A robot's sensor tower has a shallow front box and, at the top, a head reaching back over the cargo. This piece is the box's back and the head's floor. Zero is a row of M6 threads in the deck, 135 and 190 mm either side; x runs rearward, heights from the deck's top.

Aluminium side sheets stand 496 apart. Two posts, centred at x 280, end at 358 up and carry the head. A rear flap closes at x 300. The front panel's foot ends at x -41.

Cables rise through the deck at x -3, 95 either side, in grommets for 30 mm holes. A 1.6 kg, 30 W computer stands in the head, centred at x 175, on M4 holes 130 x 190 apart. A router hangs in the box, 208 up, on M4 holes 45 either side. Bumps reach 3 g. Rain must stay out, and heat must leave. A vent gets a self-adhesive IP54 filter strip, 256 x 28, on the inside. 50 a year.

Back wall and head floor meet where rain would find a seam, so I fold them from one sheet of 2 mm 5052, which also welds to the side sheets. It is 496 wide and has three bends.

A foot, 62.5 deep, lies on the deck and takes the four M6 screws and two 30 mm cable holes. The wall rises 358 at x 22. The floor then runs back 278 to x 300 and rests on the posts. Its rear edge turns up 22 mm as a sill behind the flap.

At 3 g the computer weighs 47 N. In the middle of the floor that gives 47 x 278 / 4 = 3.3 N m, or 10 MPa, so 2 mm is plenty.

Heat leaves mostly through the aluminium itself. A slot, 240 x 12, high in the wall lets the tower breathe, where the head's floor shelters it from falling rain. The filter strip laps it by 8 mm all round and stops what the wind drives in. Computer and router have 4.5 mm holes.

The model, in CadQuery:

```python
"""Tower wall. Foot, back of the front wall, floor of the head and its rear lip.

The origin is on the ground, at the robot's middle axle: the deck's row of threads is at x -625, and the deck's top at z 652.
"""

import cadquery as cq

RIM_TOP = 652
T, BEND_R = 2, 2  # every body panel: thickness and inside radius
NOSE_X = -665
RISER_HOLE = 30
RISER_Y = 95
RISER_X = -628
TOWER_Y = 250
WALL_X = -603
HEAD_X = -325
HEAD_Z = 1010
LAP_GAP = 0.5
VENT_Z = 975
VENT_W = 240
VENT_H = 12
TOWER_BOLT_X = -625
TOWER_BOLT_YS = (135, 190)
COMPUTER_AT = (-450, 0)
COMPUTER_BOLTS = (130, 190)
ROUTER_Z = 860
ROUTER_BOLT_Y = 45
LIP_H = 22
CLEARANCE = {3: 3.4, 4: 4.5, 5: 5.5, 6: 6.6, 8: 9}
SIDES = (-1, 1)

DECK_HOLES = [(RISER_X, s * RISER_Y) for s in SIDES]
TOWER_SCREWS = [(TOWER_BOLT_X, s * y) for s in SIDES for y in TOWER_BOLT_YS]
ROUTER_SCREWS = [(s * ROUTER_BOLT_Y, ROUTER_Z) for s in SIDES]

OUTER_R = BEND_R + T

# The folded sheet, in section
sheet = (
    cq.Workplane("XZ")
    .moveTo(NOSE_X - LAP_GAP, RIM_TOP)
    .lineTo(WALL_X - OUTER_R, RIM_TOP)
    .tangentArcPoint((WALL_X, RIM_TOP + OUTER_R), relative=False)
    .lineTo(WALL_X, HEAD_Z - BEND_R)
    .tangentArcPoint((WALL_X + BEND_R, HEAD_Z), relative=False)
    .lineTo(HEAD_X - OUTER_R, HEAD_Z)
    .tangentArcPoint((HEAD_X, HEAD_Z + OUTER_R), relative=False)
    .lineTo(HEAD_X, HEAD_Z + LIP_H)
    .lineTo(HEAD_X - T, HEAD_Z + LIP_H)
    .lineTo(HEAD_X - T, HEAD_Z + OUTER_R)
    .tangentArcPoint((HEAD_X - OUTER_R, HEAD_Z + T), relative=False)
    .lineTo(WALL_X + BEND_R, HEAD_Z + T)
    .tangentArcPoint((WALL_X - T, HEAD_Z - BEND_R), relative=False)
    .lineTo(WALL_X - T, RIM_TOP + OUTER_R)
    .tangentArcPoint((WALL_X - OUTER_R, RIM_TOP + T), relative=False)
    .lineTo(NOSE_X - LAP_GAP, RIM_TOP + T)
    .close()
    .extrude(TOWER_Y - T, both=True)
)

foot = cq.Workplane("XY", origin=(0, 0, RIM_TOP))
tower_screws = foot.pushPoints(TOWER_SCREWS).circle(CLEARANCE[6] / 2).extrude(T)
deck_holes = (
    cq.Workplane("XY", origin=(0, 0, RIM_TOP))
    .pushPoints(DECK_HOLES)
    .circle(RISER_HOLE / 2)
    .extrude(T)
)
computer_screws = (
    cq.Workplane("XY", origin=(*COMPUTER_AT, HEAD_Z))
    .rarray(*COMPUTER_BOLTS, 2, 2)
    .circle(CLEARANCE[4] / 2)
    .extrude(T)
)
router_screws = (
    cq.Workplane("YZ", origin=(WALL_X, 0, 0))
    .pushPoints(ROUTER_SCREWS)
    .circle(CLEARANCE[4] / 2)
    .extrude(-T)
)
vent = (
    cq.Workplane("YZ", origin=(WALL_X, 0, VENT_Z))
    .slot2D(VENT_W, VENT_H)
    .extrude(-T)
)

result = (
    sheet.cut(tower_screws)
    .cut(deck_holes)
    .cut(computer_screws)
    .cut(router_screws)
    .cut(vent)
)
```
